Datum: floor under the robot's middle, front towards −y.
- Covers the robot's bow below the body and carries its touch-sensitive strip.
- Strip: 436 wide, 24 high, centred at z 67; its lead passes inward at z 71. A steel plate at z 61 backs it, front edge at y −334.
- Body above: lower edge at z 139, reaching y −329.
- Lidar: 86 diameter, centre y −272, z 94 to 164. It must look ahead and sideways below the body.
- Two brush motors: 37 diameter at x ±226, y −210, top at z 130, leads above.
- Wheel covers begin at y −112.
- Fixings: M4 from below through the chassis, top at z 105, at (±256, −128) and (±110, −212).
- Floor clearance at least 40. Knocks are taken by the plate.
- 150 a year; no tool above 8,000 dollars.

The lidar's view sets the shape. The skirt has two steps: a band from z 45 to 92 that reaches y −340 and carries the strip, and above it a riser that stops at y −286. The 54 mm ledge between them leaves an open slot under the body, and the lidar stands out into it through a 92 mm wide cut, 3 mm clear on each side.

The riser's round corners would cut into the brush motors, so each gets a domed pod of 64 mm radius, up to z 174. The pods are trimmed where the body's edge passes over them.

I vacuum form it in 3 mm ABS, which keeps the tool cheap. All walls lean 3 degrees, so it lifts off upward, and the steps and domes stiffen the sheet. Inside, its top gives four places for bonded screw bosses. The strip's lead has a 12 mm hole.

The model, in FreeCAD:

```python
"""Front skirt."""

import math
import FreeCAD as App
import Part
from FreeCAD import Vector

SIDES = (-1, 1)
WALL = 3  # every vacuum-formed cover
DRAFT = 3
BODY_ROWS = {  # z: half width, then reach and fullness of the front half
    90: (292, 334, 2.7),
    1060: (221, 232, 2.2),
}
SHELL_Z0 = 139
SKIRT_Z0, LEDGE_Z, SKIRT_Z1, SKIRT_EDGE = 45, 92, 138, 7
BAND = (311, 340, 900, 195)  # half width, reach, radius of the end, radius of the corners
RISER = (295, 286, 700, 190)
HUMP_AT, HUMP_R, HUMP_Z, HUMP_EDGE = (242, -207), 64, 174, 24  # the corner pods over the brush motors
LOW_WINDOW = 92
BUMPER_Z = 67
COVER_L = 224
LEAD_HOLE = 12


def slope(degrees):
    return math.tan(math.radians(degrees))


def mirrored(x, y):
    """A place on each side of the centre line."""
    return [(s * x, y) for s in SIDES]


def oval_point(half, reach, n, t, draft):
    """A point of the front half oval (n: 2 an ellipse, 3 full) that leans in from its ends by draft."""
    r = (abs(math.cos(t)) ** n + abs(math.sin(t)) ** n) ** (-1 / n)
    depth = reach * r * math.sin(t)
    return Vector((half - slope(draft) * depth) * r * math.cos(t), -depth, 0)


def skin(t, z):
    """The point of the body's outer skin at angle t and height z."""
    (z0, low), (z1, high) = BODY_ROWS.items()
    a, b = (oval_point(*row, t, DRAFT) for row in (low, high))
    return a + (b - a) * ((z - z0) / (z1 - z0)) + Vector(0, 0, z)


def bow(row, inset, z):
    """A skirt's outline at height z: straight flanks, round corners and bowed ends."""
    half, reach, radius, corner = row
    x = half - corner
    y = reach - radius + math.sqrt((radius - corner) ** 2 - x ** 2)
    a = math.asin(x / (radius - corner))  # half the angle of a bowed end
    w = half - inset

    def arc(cx, cy, r, start, end):
        circle = Part.Circle(Vector(cx, cy, z), Vector(0, 0, 1), r - inset)
        return Part.ArcOfCircle(circle, start, end).toShape()

    edges = []
    for s, start in ((1, 0), (-1, math.pi)):
        middle = start + math.pi / 2
        edges += [
            arc(s * x, s * y, corner, start, middle - a),
            arc(0, s * (reach - radius), radius, middle - a, middle + a),
            arc(-s * x, s * y, corner, middle + a, start + math.pi),
            Part.LineSegment(Vector(-s * w, s * y, z), Vector(-s * w, -s * y, z)).toShape(),
        ]
    return Part.Wire(edges)


def round_top(shape, z, r):
    return shape.makeFillet(r, [e for e in shape.Edges if e.CenterOfMass.z > z - 0.01])


def tier(row, top, inset):
    """One step of a skirt, with draft and a round top edge."""
    z0, z1 = SKIRT_Z0 - 8, top - inset
    low = bow(row, inset - 8 * slope(DRAFT), z0)
    high = bow(row, inset + (z1 - SKIRT_Z0) * slope(DRAFT), z1)
    return round_top(Part.makeLoft([low, high], True, True), z1, SKIRT_EDGE - inset)


def skirt_form(inset=0.0):
    z0, z1 = SKIRT_Z0 - 8, HUMP_Z - inset
    r = HUMP_R - inset
    humps = []
    for x, y in mirrored(*HUMP_AT):
        hump = Part.makeCone(r, r - (z1 - z0) * slope(DRAFT), z1 - z0, Vector(x, y, z0))
        humps.append(round_top(hump, z1, HUMP_EDGE - inset))
    form = tier(BAND, LEDGE_Z, inset).fuse([tier(RISER, SKIRT_Z1, inset)] + humps)
    return form.removeSplitter()


SKIRT_END = COVER_L / 2 + 0.5
# the +x half of what is routed out of a skirt's top, from its open end
SKIRT_OPENING = [(228, -90), (228, -195), (LOW_WINDOW / 2, -195), (LOW_WINDOW / 2, -300)]


def symmetric(half, r, z, height):
    """A prism from the corners of its +x half, with round upright edges."""
    corners = half + [(-x, y) for x, y in reversed(half)]
    points = [Vector(x, y, z) for x, y in corners]
    prism = Part.Face(Part.makePolygon(points + points[:1])).extrude(Vector(0, 0, height))
    return prism.makeFillet(r, [e for e in prism.Edges if e.BoundBox.ZLength > height / 2])


def hump_clearance():
    """What the front shell takes out of the corner pods."""
    z = SKIRT_Z1 + 0.5
    rim = [skin(math.radians(t), SHELL_Z0) for t in range(20, 66, 5)]
    points = [Vector(p.x + 0.8, p.y - 0.8, z) for p in rim]
    edge = Part.BSplineCurve()
    edge.interpolate(points)
    inner = Part.makePolygon([points[-1], Vector(rim[-1].x, rim[0].y, z), points[0]])
    room = Part.Face(Part.Wire([edge.toShape()] + inner.Edges)).extrude(Vector(0, 0, 50))
    return [room, room.mirror(Vector(0, 0, 0), Vector(1, 0, 0))]


BUMPER_LEAD = Vector(0, (BUMPER_Z + 4 - SKIRT_Z0) * slope(DRAFT) - BAND[1], BUMPER_Z + 4)

slab = Part.makeBox(1000, 500 - SKIRT_END, 200 - SKIRT_Z0, Vector(-500, -500, SKIRT_Z0))
skirt = skirt_form().common(slab)
skirt = skirt.cut(skirt_form(WALL))
skirt = skirt.cut(symmetric(SKIRT_OPENING, 8, LEDGE_Z + 0.5, 100))
for room in hump_clearance():
    skirt = skirt.cut(room)
skirt = skirt.cut(Part.makeCylinder(LEAD_HOLE / 2, 4 * WALL, BUMPER_LEAD + Vector(0, 2 * WALL, 0), Vector(0, -1, 0)))

result = skirt.removeSplitter()
Part.show(result)
```
